- Top half of a toy tank's hull; carries a motor-driven turret. 50,000 a year, indoor use.
- Frame: x left, y rearward, z up.
- Lower hull: stepped seam at z 80 to 88 (nose), 64 (middle), 52 (beyond x ±60), 87 (tail). Twelve 2.6 mm screws from below at (±55, ±13.5), (±55, ±29.5), (±14, −76), (±33, 60).
- Four arm stubs along x at y ±21.5, z 52: 16 mm journals with two stop lugs, 22 across and 6 high, feet 22 × 16.8 between x 60 and 67.6.
- Turret: axis (0, 46), 16 mm hub, 50 mm ring running at z 105, ±90°. Stop lug under its front, 12° wide, 14.5 to 22.5 from the axis. Yaw gear held on the hub, top face z 89.4.
- Yaw tray: face z 85.4, screws (−24, 6), (−25.5, 33), (25, 14). Gear pins, 2 mm, at (−11.4, 29.8), (−13.5, 17.4), (−1.1, 15.2). Yaw motor at (11.4, 14.1), face z 96.2.
- Head and tail lamps, nose target, 2.7 mm aerial at (29, −9), mist outlet 25 wide up to z 100.6.
- Load: 144 N down at the ring's front, 44 N up at the hub.

The brief wants a shell that is also the turret's bearing and half of its gearbox. At 50,000 a year that is one ABS moulding, 1.6 mm thick with 1° of draft.

I keep it to a plain two-part mould. The openings for lamps and mist are notches that run down to the seam, so no slide is needed.

The hub runs in a sleeve that reaches from the deck at z 105 down to 89.7, where its bore is 16.26 mm. Its 15 mm of length guides the hub against tilting, and its lower end takes the 44 N pull. Cross ribs at y 28.8, 32.8, 46 and 60 stiffen the deck under the ring; the deepest reaches z 90.4. Two lugs on the deck stop the turret at 90° each way.

Bosses below the deck hold the upper ends of the gear pins in easy holes of 2.08 mm, so that three pins find their places at once. Ribs in the shoulders close the pockets over the stubs' feet.

CAD program (CadQuery, mm):

```python
"""Upper hull."""

from math import cos, degrees, radians, sin, tan
import cadquery as cq

WALL, DRAFT, PIN_DRAFT, SHUT_OFF = 1.6, 1.0, 0.6, 4  # the last is the lean where a mould's halves shut on each other
CORNER_R, SHARP = WALL / 2, 33  # inside a shell, a corner that turns by more than this angle is rounded
ROOT_R = 0.5  # at the foot of ribs, bosses and raised blocks
PILOT = 2.05
BOSS_D = 5.2
PIVOT_Y = 21.5
PIVOT_Z = 52
MODULE = 0.6
PINION_Z = 10
CLUSTER_Z = 32
YAW_Z = 56
GEAR_TOP, GEAR_STEP, END_PLAY = 15, 4.2, 0.2
PIN_EASY = 2.08
PIN_BOSS_D = 4.1
MOTOR_FACE = 9.2
YAW_TRAIN = (-125, -100, -10, -5)
ARM_HALF_W = 18
STUB_D = 16
STOP_R = 11
STOP_HALF = 3
FOOT = (22, 16.8)
FOOT_X = (60, 67.6)
DECK_Z = 105
HULL_HALF = 41
WAIST_HALF = 32
HULL_SEAM_SIDE = [(-91, 80), (-89.5, 82), (-63, 85.5), (-39, 88), (-37, 40), (52, 40), (55, 87)]
HULL_SEAM_FRONT = [(49, 64), (60, PIVOT_Z)]
BUMPER = [(13, -100), (22.5, -87), (22.5, -50)]
COWL = [(18.5, -92), (41, -63), (41, -23), (32, -16)]
TAIL = [(46, 50.7), (46, 69), (22, 90)]
SIDE_POD = [(28, 28), (44, 28), (47.5, 29.5), (49, 33), (49, 48), (46, 51.5), (28, 51.5)]
CROWN_R, CROWN_Y, CROWN_HALF, CROWN_FALL, COWL_BEVEL = 300, 5, 15, 4, 2.5
DECK_PLATES, DECK_PLATE_H = [(0, 18), (75, 87)], 0.9
ARCH_AT, ARCHES = (-2.5, 92), [(7, 0.6), (5, 1.2)]  # on the waist: radius, and how far each stands out
SHOULDER_HALF, SHOULDER_END, SHOULDER_Z, SHOULDER_KNEE = 14, 69.5, (42, 64), 56
SHOULDER_RIBS = [y + dy for y in (-PIVOT_Y, PIVOT_Y) for dy in (-8, 8)]
SHOULDER_SCREWS = [(55, y, 54) for y in SHOULDER_RIBS]
HULL_SCREWS = [*SHOULDER_SCREWS, (14, -76, 76), (33, 60, 84)]  # x, y and the level where the bosses meet
HEAD_LAMP = (19, 5)
TAIL_LAMP = (13, 12)
HEAD_FLARE = 1.4
GUARD_Y = -96.5
GUARD_FOOT = 81.6
YAW_Y = 46
YAW_RANGE = 90
SEAT_R = 25
YAW_STOP_R = 18.5
DECK_RIBS = [(28.8, 31, 94.2), (32.8, 31, 94.2), (YAW_Y, 31, 90.4), (60, 33, 98.4)]  # under the turret: y, half length, lower edge
AERIAL_AT, AERIAL_D, AERIAL_Z = (29, -9), 2.7, (97.5, 103, 114.5)
YAW_BASE = DECK_Z - ARM_HALF_W
TRAY_Z, TRAY_SCREWS = 83.8, [(-24, 6), (-25.5, 33), (25, 14)]
MIST_WINDOW = (12.4, 100.6)
TURRET_FLOOR = 106.5
SIDES = (1, -1)


def polar(r, angle, at=(0, 0)):
    return at[0] + r * cos(radians(angle)), at[1] + r * sin(radians(angle))


def rect(x0, x1, y0, y1):
    return [(x0, y0), (x1, y0), (x1, y1), (x0, y1)]


def octagon(w, h, corner, at=(0, 0)):
    a, b = w / 2, h / 2
    quarter = [(a, corner - b), (a, b - corner), (a - corner, b), (corner - a, b)]
    return [(at[0] + s * x, at[1] + s * y) for s in SIDES for x, y in quarter]


def both(half):
    """An outline from its half on the +x side."""
    return half + [(-x, y) for x, y in reversed(half) if x]


def over(half):
    """An outline from its half on the +y side."""
    return half + [(x, -y) for x, y in reversed(half) if y]


def flip(points, sx=1, sy=1):
    return [(sx * x, sy * y) for x, y in points]


def anticlockwise(points):
    return points if sum(a[0] * b[1] - a[1] * b[0] for a, b in zip(points, points[1:] + points[:1])) > 0 else points[::-1]


def inset(points, by):
    """The outline with every edge moved inward."""
    points, moved = anticlockwise(points), []
    for before, corner, after in zip(points[-1:] + points[:-1], points, points[1:] + points[:1]):
        a = (cq.Vector(*corner) - cq.Vector(*before)).normalized()
        b = (cq.Vector(*after) - cq.Vector(*corner)).normalized()
        reach = by / (1 + a.dot(b))
        moved.append((corner[0] - (a.y + b.y) * reach, corner[1] + (a.x + b.x) * reach))
    return moved


def prism(points, z0, z1, lean=0.0, bevel=0.0):
    """The outline at z0, extruded to z1, drafted toward z1 and bevelled there."""
    if lean:
        outline = anticlockwise(points)
        foot = [cq.Vector(x, y, z0) for x, y in outline]
        head = [cq.Vector(x, y, z1) for x, y in inset(outline, abs(z1 - z0) * tan(radians(lean)))]
        sides = zip(foot, foot[1:] + foot[:1], head[1:] + head[:1], head)
        faces = [cq.Face.makeFromWires(cq.Wire.makePolygon(list(ring), close=True)) for ring in (foot, head, *sides)]
        body = cq.Workplane(obj=cq.Solid.makeSolid(cq.Shell.makeShell(faces)))
    else:
        body = cq.Workplane("XY", origin=(0, 0, z0)).polyline(points).close().extrude(z1 - z0)
    return body.faces(">Z").edges().chamfer(bevel) if bevel > 0.2 else body


def across(points, plane, start=-200, end=200):
    """A side profile ("YZ", from x to x) or a front profile ("XZ", from y to y)."""
    way = -1 if plane == "XZ" else 1
    return cq.Workplane(plane).workplane(offset=way * start).polyline(points).close().extrude(way * (end - start))


def rib(points, root, tip, lean=PIN_DRAFT):
    """A rib that has this outline at its tip and thickens toward its root."""
    return prism(inset(points, -abs(tip - root) * tan(radians(lean))), root, tip, lean)


def post(at, d, root, tip, lean=PIN_DRAFT):
    """A boss or core pin that is d across at its tip and thickens toward its root."""
    h = abs(tip - root)
    return cq.Workplane(obj=cq.Solid.makeCone(d / 2, d / 2 + h * tan(radians(lean)), h, cq.Vector(*at, tip), cq.Vector(0, 0, root - tip)))


def gather(shapes):
    """The solids of all these shapes on one stack."""
    return cq.Workplane("XY").newObject([solid for shape in shapes for solid in shape.solids().vals()])


def new_edges(parts, whole):
    """The edges of the whole that none of its parts had."""
    old = [edge for part in parts for edge in part.edges().vals()]
    return cq.Compound.makeCompound(whole.edges().vals()).cut(*old).Edges()


def rounded(room, radius=CORNER_R):
    """The room with its sharp edges filleted, so that the walls round it meet without a notch. It is open downward."""
    solid, sharp = room.val(), []
    cramped = [end for edge in solid.Edges() if edge.Length() < CORNER_R / 4 for end in edge.Vertices()]  # no room for the radius to run out
    for edge in solid.Edges():
        a, b = [face.normalAt(edge.positionAt(0.5)) for face in edge.ancestors(solid, "Face")]
        free = not any(end.isSame(other) for end in edge.Vertices() for other in cramped)
        if free and degrees(a.getAngle(b)) > SHARP and max(-a.z, -b.z) < 0.5:
            sharp.append(edge)
    return room.newObject(sharp).fillet(radius)


def block(plan, seam, end, wall=0.0, front=None, bevel=0.0, past=2, roof=None):
    """Half of a faceted body: its plan at the seam, drafted toward its end and trimmed to a front profile, or a roof.
    With wall, the room inside it, which is rounded. It starts past the seam, where it is cut off later."""
    past += bool(wall)
    body = prism(inset(plan, wall - past * tan(radians(DRAFT))), seam - past, end - wall, DRAFT, 0 if wall else bevel)
    if front:
        body = body.intersect(across(inset(front, wall), "XZ"))
    if roof:
        body = body.intersect(roof)
    return rounded(body, max(CORNER_R, 0.75 * bevel)) if wall else body


def under(line, floor=-100):
    """A profile of all that lies under this line; above(): of all that lies over it."""
    return [(-150, floor), (-150, line[0][1]), *line, (150, line[-1][1]), (150, floor)]


def above(line):
    return under(line, 300)


def pair(shape):
    return [shape, shape.mirror("YZ")]


def rooted(room, standing):
    """The room less these ribs and bosses, with a radius at their roots."""
    core = room.cut(gather(standing), clean=False)
    return core.newObject([core.val().fillet(ROOT_R, new_edges([room, *standing], core))])


def blend(body, shapes, wall=0.0):
    """Adds blocks to the body, with a radius in the creases; with wall, they only widen a room."""
    whole = body.union(gather(shapes))
    return whole if wall else whole.newObject(new_edges([body, *shapes], whole)).fillet(ROOT_R)


def boss(at, joint, root):
    return post(at, BOSS_D, root, joint)


def pilot(at, joint, end):
    """A cored hole for a thread-forming screw; it tapers through its size 6 below the mouth."""
    return post(at, PILOT + 2 * (6 - abs(end - joint)) * tan(radians(PIN_DRAFT)), joint - 1, end)


def train(output_at, output_teeth, bearings):
    """Centres from the output gear back to the motor."""
    stages, driven = [output_at], output_teeth
    for bearing in bearings:
        stages.append(polar(MODULE * (driven + PINION_Z) / 2, bearing, stages[-1]))
        driven = CLUSTER_Z
    return stages


def gear_top(stage):
    """Top face of the cluster gear that is this many meshes from the motor (0 is the first)."""
    return GEAR_TOP - stage * GEAR_STEP


def pin_top(stage):
    return min(gear_top(stage) + 4, GEAR_TOP + 2)


def clusters(stages):
    """(stage, centre) of each cluster gear of a train, the motor's first."""
    return list(enumerate(stages[-2:0:-1]))


YAW_GEARS = train((0, YAW_Y), YAW_Z, YAW_TRAIN)


def motor_stops(motor_at, roof):
    """Two posts under the deck that bear on the yaw motor's face, on the side away from the first gear."""
    return [post(at, 3, roof, MOTOR_FACE).rotate((0, 0, 0), (0, 0, 1), 90).translate((*motor_at, 0)) for at in ((-7, -3), (7, -3))]


def pin_bosses(stages, roof):
    """Bosses over each cluster gear, and their holes."""
    upper = [post(at, PIN_BOSS_D, roof, gear_top(k) + END_PLAY) for k, at in clusters(stages)]
    easy = [pin_hole(at, PIN_EASY, gear_top(k) + END_PLAY, pin_top(k) + 0.1) for k, at in clusters(stages)]
    return upper, easy


def pin_hole(at, d, mouth, end):
    profile = [(0, mouth), (d / 2 + 0.25, mouth), (d / 2, mouth + 0.3), (d / 2, end), (0, end)]
    return cq.Workplane("XZ", origin=(*at, 0)).polyline(profile).close().revolve(360, (0, 0, 0), (0, 1, 0))


def left_and_right(points):
    return [(s * x, *rest) for x, *rest in points for s in SIDES]


def ridge(line):
    """A front profile from its half on the +x side."""
    return [(-x, z) for x, z in reversed(line)] + line


def over_seam():
    """All that lies over the seam between the hull halves: high at nose and tail, and down to the pivots between."""
    return across(above(HULL_SEAM_SIDE), "YZ").intersect(across(above(ridge(HULL_SEAM_FRONT)), "XZ"))


def shoulder_plan(y):
    return rect(24, SHOULDER_END, y - SHOULDER_HALF, y + SHOULDER_HALF)


def journal_holes():
    """Openings in the shoulders' ends for each stub and its two lugs."""
    (inner, outer), reach, half = (SHOULDER_END - 2.2, SHOULDER_END + 1), STOP_R + 0.15, STOP_HALF + 0.3
    lugs = both([(reach, -half), (reach + half * tan(radians(SHUT_OFF)), 0), (reach, half)])
    return [
        cq.Workplane("YZ", origin=(s * inner, y, PIVOT_Z))
        .circle((STUB_D + 0.5) / 2).extrude(s * (outer - inner))
        .polyline(lugs).close().extrude(s * (outer - inner))
        for y in (-PIVOT_Y, PIVOT_Y) for s in SIDES
    ]


def foot_ribs(root, tip):
    """Ribs that close the pocket for each stub's foot."""
    return [rib(flip(rect(FOOT_X[0] - 1.6, FOOT_X[0] - 0.2, 8, 13), s, t), root, tip).translate((0, y, 0))
        for y in (-PIVOT_Y, PIVOT_Y) for s in SIDES for t in SIDES]


def crown(wall):
    """The deck: level behind CROWN_Y, curving down to the nose before it, and falling away to both sides, where the cowl's edge is bevelled."""
    edge = HULL_HALF - COWL_BEVEL
    level = DECK_Z - CROWN_FALL * (edge - CROWN_HALF) / (HULL_HALF - CROWN_HALF)
    section = inset(both([(50, 40), (50, level - (50 - edge)), (edge, level), (CROWN_HALF, DECK_Z)]), wall)
    return (
        cq.Workplane("XZ", origin=(0, CROWN_Y, 0))
        .polyline(section).close()
        .revolve(26, (0, DECK_Z - CROWN_R, 0), (1, DECK_Z - CROWN_R, 0))
        .union(across(section, "XZ", CROWN_Y, 100))
    )


def cap_profile(rise=0.0):
    return under([(31, 82.3 + rise), (SHOULDER_KNEE, SHOULDER_Z[1] + rise)])


def deckhouse(wall):
    cowl, waist = [block(both(plan), 85, 110, wall, past=24, roof=crown(wall)) for plan in (COWL, [(WAIST_HALF, -30), (WAIST_HALF, 60)])]
    skirt = block(both([(HULL_HALF, -38.5), (HULL_HALF, 53)]), 64, 82, wall, front=under(ridge([(29, 83), (43, 72)])))
    shoulders = [half for y in (-PIVOT_Y, PIVOT_Y) for half in pair(block(shoulder_plan(y), PIVOT_Z, 81, wall, front=cap_profile()))]
    body = blend(cowl.union(waist), [skirt, *pair(block(SIDE_POD, 64, 95, wall, bevel=1.2)), *shoulders], wall)
    return (
        body
        .union(block(both([(38, -9), (40.5, -6), (40.5, 6), (38, 9)]), 64, 80, wall, bevel=1.5))
        .union(block(both(TAIL), 87, DECK_Z, wall, bevel=1.2, past=25))
    )


def lamp_place(start, end, along, seam, z, tilt):
    """A plane on the inner face of the wall that rises from the line from start to end at the seam, z outward."""
    way = (cq.Vector(*end) - cq.Vector(*start)).normalized()
    out = cq.Vector(way.y, -way.x, 0)
    origin = cq.Vector(*start) + way * along - out * (WALL + 0.05) + cq.Vector(0, 0, seam)
    return cq.Plane(
        cq.Location(cq.Plane(origin, way, out))
        * cq.Location(cq.Vector(0, 0, 0), cq.Vector(1, 0, 0), -DRAFT)
        * cq.Location(cq.Vector(0, z - seam, 0))
        * cq.Location(cq.Vector(0, 0, 0), cq.Vector(0, 0, 1), tilt)
    )


HEAD_LAMP_AT = lamp_place(COWL[0], COWL[1], 17.5, 85, 86.3, 6.3)
TAIL_LAMP_AT = lamp_place(TAIL[1], TAIL[2], 9.5, 87, 93.1, 0)
YAW_STOP_HALF = 6


def yaw_lug(angle, z0, z1):
    return prism([polar(YAW_STOP_R + r, angle + s * YAW_STOP_HALF, (0, YAW_Y)) for r, s in ((-4, 1), (-4, -1), (4, -1), (4, 1))], z0, z1)


def shoulder_cap(y):
    """The raised frame on a shoulder, with its long recess."""
    x1 = SHOULDER_END - 2
    frame = block([(x, y + dy) for x, dy in over([(42, 10.5), (x1 - 3, 10.5), (x1, 7)])], 64, 80, front=cap_profile(1.3), past=1)
    return frame.cut(rib(rect(45, x1 - 5, y - 4, y + 4), 81, 62))


def waist_arch(r, proud):
    y, z = ARCH_AT
    outline = cq.Workplane("YZ", origin=(0, y, z)).circle(r).extrude(50).union(across(rect(y - r - 1, y + r + 1, 70, z), "YZ", 0, 50))
    return block(rect(WAIST_HALF - 1, WAIST_HALF + proud, y - r, y + r), 80, z + r + 1, past=1).intersect(outline)


def upper_hull_skin():
    skin = deckhouse(0).union(block(both([BUMPER[0], (19.3, -91.3)]), 80, GUARD_FOOT))
    for y in (-PIVOT_Y, PIVOT_Y):
        skin = skin.union(gather(pair(shoulder_cap(y))))
    skin = skin.union(gather(pair(block(rect(45, 46.8, 55.5, 68), 87, 100))))
    skin = skin.union(gather(shape for arch in ARCHES for shape in pair(waist_arch(*arch))))
    plates = [prism(octagon(24, y1 - y0, 3, (0, (y0 + y1) / 2)), DECK_Z - 0.5, DECK_Z + DECK_PLATE_H, 15) for y0, y1 in DECK_PLATES]
    lugs = [yaw_lug(-90 + s * (YAW_RANGE + 2 * YAW_STOP_HALF + 0.5), DECK_Z - 0.5, TURRET_FLOOR - 0.2) for s in SIDES]
    return (
        skin
        .union(gather(plates))
        .union(gather(pair(post((40, 39), 8, 94, 96, 30))))
        .union(block(both([(17, 89), (15, 91.3)]), 87, 102))
        .union(post((0, YAW_Y), 2 * SEAT_R + 3, DECK_Z - 2, DECK_Z, 30))
        .union(gather(lugs))
        .intersect(over_seam())
        .cut(post((0, YAW_Y), STUB_D + 0.26, DECK_Z, YAW_BASE + gear_top(3) + 0.3))
        .cut(post(AERIAL_AT, AERIAL_D - 0.05, DECK_Z, AERIAL_Z[0]))
        .cut(prism(rect(-9.05, 9.05, GUARD_Y - 1.55, GUARD_Y + 0.05), 80, GUARD_FOOT))
        .cut(rib(rect(-3.6, 3.6, GUARD_Y + 1.7, -89.4), 92, 80, SHUT_OFF))  # behind the target, for its leads
    )


def lamp_notch(place, w, h, flare=1):
    outline = both([(w / 2 + flare, -h), (w / 2 + 0.05, h / 2 + 0.03)])
    return cq.Workplane(place).workplane(offset=-0.4).polyline(outline).close().extrude(3.4)


def mist_window():
    """A notch in the tail's frame, through which the mist blows rearward and the mist unit's water tank is filled"""
    half, top = MIST_WINDOW
    return prism(rect(-half - 0.85, half + 0.85, 87, 94), 86, top, 3.5)


roof, screws = DECK_Z - WALL, left_and_right(HULL_SCREWS)
upper, easy = pin_bosses(YAW_GEARS, 18)
loaded = [
    post((0, YAW_Y), STUB_D + 2.6, DECK_Z, YAW_BASE + gear_top(3) + 0.3),
    *(boss((x, y), z, DECK_Z if x * x < 2000 else 70) for x, y, z in screws),
    *(rib(rect(-half, half, y - 0.7, y + 0.7), DECK_Z, tip) for y, half, tip in DECK_RIBS),
    post(AERIAL_AT, 6, DECK_Z, AERIAL_Z[0] - WALL),
]
inside = [
    *(shape.translate((0, 0, YAW_BASE)) for shape in upper + motor_stops(YAW_GEARS[-1], 18)),
    *(boss(at, TRAY_Z + WALL, DECK_Z) for at in TRAY_SCREWS),
    *(rib(flip(rect(x0, x1, y - half, y + half), s), 73, tip) for y in SHOULDER_RIBS for s in SIDES
        for x0, x1, half, tip in ((FOOT_X[0] - 1, SHOULDER_END, 1.3, PIVOT_Z + FOOT[1] / 2), (47, FOOT_X[0] - 0.8, 1.1, 55.2))),
    *foot_ribs(68, 55.4),
    *(rib(rect(-0.7, 0.7, YAW_Y, y), DECK_Z, tip + 0.3) for y, _, tip in (DECK_RIBS[0], DECK_RIBS[-1])),
]

# the shell, with its ribs and bosses left standing
room = rooted(deckhouse(WALL), loaded).cut(gather(inside), clean=False)
hull = upper_hull_skin().cut(room)

# what the ribs and bosses have past the seam
past_seam = prism(rect(-190, 190, -190, 190), -50, 100).cut(over_seam())
hull = hull.union(gather(shape.intersect(past_seam, clean=False) for shape in loaded + inside))

# holes and openings
hull = (
    hull
    .cut(gather(pilot((x, y), z, end) for (x, y, z), end in zip(screws, [63.2] * 8 + [90] * 2 + [roof - 1] * 2)))
    .cut(gather(pilot(at, TRAY_Z + WALL, roof - 3) for at in TRAY_SCREWS))
    .cut(gather([hole.translate((0, 0, YAW_BASE)) for hole in easy] + journal_holes() + [mist_window()]))
    .cut(gather(pair(lamp_notch(HEAD_LAMP_AT, *HEAD_LAMP, HEAD_FLARE)) + pair(lamp_notch(TAIL_LAMP_AT, *TAIL_LAMP))))
)

result = hull
```
